The upper shell of a robot's wrist camera covers the imager and its plugs. Heights are from the seam with the lower shell, which measures 56 x 63 mm there with 17 mm corners and is centred 73 mm from the tool axis. A metal shelf, 50 x 57 mm, lies on the seam and is 4 mm thick; it has two 3.4 mm holes 77 mm from the tool axis, 23.5 mm to either side. From the shelf a neck, 30 mm wide, rises to 39 mm at 39 to 48 mm from the axis; within the shelf's thickness, 4.5 mm fillets widen its foot. The imager is 29 mm square, and its plugs reach 34 mm up. The robot's end beside it is a cylinder of 85 mm diameter, with a flat for the neck 39 mm from its axis. The shell must stay under 60 mm, where the next arm housing turns. It meets coolant drips and light knocks. Sixty are needed a year.

At 60 a year, a mould with slides for the neck opening and the inner posts would not pay. The shell is printed in PA12 powder, smoothed and painted, with 2 mm walls.

It continues the 56 x 63 mm outline upward with a 1° taper. The roof slopes 14° down to the front and has a 10 mm edge radius, so water runs off. It stays below 56 mm, and the plugs keep room for their cables.

On the arm's side, a 33 mm wide opening, 40.5 mm high, clears the neck by 1.5 mm at its sides and top. A shoulder, 42 mm wide, surrounds the neck and follows the round robot end at a 2 mm gap.

Drips that run down the robot's end fall on the neck and would creep in through a bare opening. A strip of closed-cell foam, 5 mm wide and 2 mm thick, therefore goes over the neck's sides and top, along the edge away from the arm, and fills the 1.5 mm gap. A top only 0.3 mm over the neck would leave the strip no room, and the shell might catch there, as a powder print varies by 0.3 mm. At the neck's foot, a 33 mm opening would clear the fillets by only 0.25 mm, so its lowest 5 mm are 35 mm wide and clear them by 0.7 mm. Beside the neck the gap is 2.5 mm there, too wide for the strip, and drips run down to it; once the shell is screwed on, a bead of silicone sealant closes it on both sides of the neck. The bead is cut and laid anew whenever the shell comes off.

Two 7 mm posts stand on the shelf over its holes. Their 2.3 mm bores, 14 mm deep, take 2.9 mm tapping screws from below, and a rib ties each post to the wall.

CAD program (CadQuery, mm):

```python
"""Camera head. The origin lies on the tool axis, 60 mm above the seam with the lower shell; x points to the camera and z up."""

import math
import cadquery as cq

TOOL_FLAT = 39
CAMERA_X = 73
CAMERA = (56, 63)
CAMERA_R = 17
CAMERA_SEAM = -60
CAMERA_H = (52, 52)
CAMERA_BROW = 14
NECK_W = 30
NECK_GAP, FOOT_GAP = 1.5, 2.5  # round the neck, for a foam strip 2 thick; beside its filleted foot, for a bead of sealant
SHELF_T = 4
COWL_W, COWL_Z, COWL_R, COWL_GAP = 42, (-52, -13), 7, 2  # the head's shoulder round its neck, and its gap to the tool end
SMALL_SEAM_R = 42.5  # the radius of the robot's end
SIDES = (1, -1)


def block(xs, ys, zs):
    centre = (sum(xs) / 2, sum(ys) / 2, sum(zs) / 2)
    return cq.Workplane("XY", origin=centre).box(abs(xs[1] - xs[0]), abs(ys[1] - ys[0]), abs(zs[1] - zs[0]))


NECK_Z = (CAMERA_SEAM, CAMERA_SEAM + 39)
SHELL_SCREWS = [(CAMERA_X + 4, side * 23.5) for side in SIDES]


def camera_bar(height, wall=0.0):
    """The camera's rounded section from the seam up, its far end rounded off; the head's top slopes to the front."""
    section = (
        cq.Sketch()
        .rect(CAMERA[0] - 2 * wall, CAMERA[1] - 2 * wall)
        .vertices()
        .fillet(CAMERA_R - wall)
    )
    brow = math.radians(CAMERA_BROW)
    slope = cq.Plane(
        origin=(CAMERA_X, 0, CAMERA_SEAM + height - 3),
        xDir=(0, 1, 0),
        normal=(math.sin(brow), 0, math.cos(brow)),
    )
    above = cq.Workplane(slope).workplane(offset=-wall).rect(200, 200).extrude(60)
    return (
        cq.Workplane("XY", origin=(CAMERA_X, 0, CAMERA_SEAM))
        .placeSketch(section)
        .extrude(height + 12, taper=1)
        .cut(above)
        .faces(">Z")
        .edges()
        .fillet(10 - wall)
    )


def make_camera_head():
    h = CAMERA_H[0]
    cowl_h = COWL_Z[1] - COWL_Z[0]
    tool_end = cq.Workplane("XY", origin=(0, 0, COWL_Z[0])).circle(SMALL_SEAM_R + COWL_GAP).extrude(cowl_h)
    head = (
        cq.Workplane("YZ")
        .center(0, sum(COWL_Z) / 2)
        .rect(COWL_W, cowl_h)
        .extrude(CAMERA_X - 10)
        .edges("|X")
        .fillet(COWL_R)
        .cut(tool_end)
        .union(camera_bar(h))
        .cut(camera_bar(h, 2))
    )
    for gap, top in ((NECK_GAP, NECK_Z[1] + NECK_GAP), (FOOT_GAP, CAMERA_SEAM + SHELF_T + 1)):
        head = head.cut(block((TOOL_FLAT, CAMERA_X - 18), (-NECK_W / 2 - gap, NECK_W / 2 + gap), (CAMERA_SEAM, top)))
    for x, y in SHELL_SCREWS:
        head = head.union(
            block((x - 1, x + 1), (y, math.copysign(CAMERA[1] / 2 - 2, y)), (CAMERA_SEAM + SHELF_T, CAMERA_SEAM + 28))
        )
    screws = cq.Workplane("XY", origin=(0, 0, CAMERA_SEAM + SHELF_T)).pushPoints(SHELL_SCREWS)
    bosses = screws.circle(3.5).extrude(28 - SHELF_T, combine=False)
    holes = screws.circle(1.15).extrude(14, combine=False)
    return head.union(bosses).cut(holes)


result = make_camera_head()
```
